Behind a T-shaped cover at the back of a robot's elbow lie a motor and the cable couplings. Air at up to 1 kPa inside keeps paint vapour out, so the cover needs a seal.

Heights are from the elbow's axis, widths are centred on it.

- Cover: 92 wide from 6 to 82, widening to 128 at 98, and on up to 210; corners rounded 10.
- Opening in the casting: 56 wide from 54 to 91, then 92 wide from 107 to 192. A slot for a long key, 82 × 16, crosses it at 70.
- M4 screws at (±36, 44), (±54, 108) and (±52, 199).
- The casting's face is machined; the cover is flat plate.
- The cover comes off at each service, in a booth with solvents.
- Yearly number: 120.

What is wanted is a flat seal of odd shape that survives solvent and repeated opening. Fluororubber sheet, 1 mm thick and knife-cut, gives that for white spirit, toluene and xylene; pressed to 0.8 it fills what a milled face and a flat plate leave open. Ketones and esters, such as acetone and butyl acetate, swell it badly, and many paint thinners contain them. Once fitted, it shows them little more than its edge. While the cover is off, such thinners are kept away from it, and a swollen or sticky seal is renewed before the cover goes back on.

The outline repeats the cover's, so it is laid on by eye and nothing sticks out to catch paint. The opening repeats the casting's, key slot included, so the rubber blocks neither the key nor a hand. Most of the band is 18 mm wide. It is narrowest beside the key slot, with 46 − 41 = 5 mm, still plenty for 1 kPa.

All six screws pass through the rubber in 4.5 mm holes. They hold it in place while the cover is fitted, and at the tightest pair they leave about 6 mm between hole and opening.

The part in CadQuery (millimetres):

```python
"""Cover gasket."""

import cadquery as cq

CLEAR = {3: 3.4, 4: 4.5, 5: 5.5, 6: 6.6, 8: 9, 10: 11, 12: 13.5}
GASKET_T = 1
ELBOW_W = 128
ELBOW_NARROW = 92
ELBOW_Z = (40, 212)
ELBOW_STEP = 88
COVER_FROM = 6
COVER_LAND = 16
COVER_SCREWS = [(s * x, z) for s in (1, -1) for x, z in ((52, 199), (54, 108), (36, 44))]
KEY_WAY, KEY_WAY_Z = (82, 16), 70  # a long straight key reaches the two lower screws of the motor's mounting through it


def cover_outline(inset, t):
    """The cover's T, wide above and narrow below. Inset by COVER_LAND or more, its lower edge lies higher, as that of the casting's opening does."""
    wide, narrow, top = ELBOW_W / 2 - inset, ELBOW_NARROW / 2 - inset, ELBOW_Z[1] - 2 - inset
    bottom = COVER_FROM if inset < COVER_LAND else ELBOW_Z[0] + 14
    half = [(narrow, bottom), (narrow, ELBOW_STEP - 6 + inset / 2), (wide, ELBOW_STEP + 10 + inset / 2), (wide, top)]
    points = half + [(-x, z) for x, z in half[::-1]]
    return cq.Workplane("XY").polyline(points).close().extrude(t).edges("|Z").fillet(10)


def cover_opening(t):
    key_way = (
        cq.Workplane("XY")
        .center(0, KEY_WAY_Z)
        .rect(*KEY_WAY)
        .extrude(t)
        .edges("|Z")
        .fillet(5)
    )
    return cover_outline(COVER_LAND + 2, t).union(key_way)


d = 4
t = GASKET_T
outline = cover_outline(0, t)
opening = cover_opening(t)
screws = cq.Workplane("XY").pushPoints(COVER_SCREWS).circle(CLEAR[d] / 2).extrude(t)

result = outline.cut(opening).cut(screws)
```
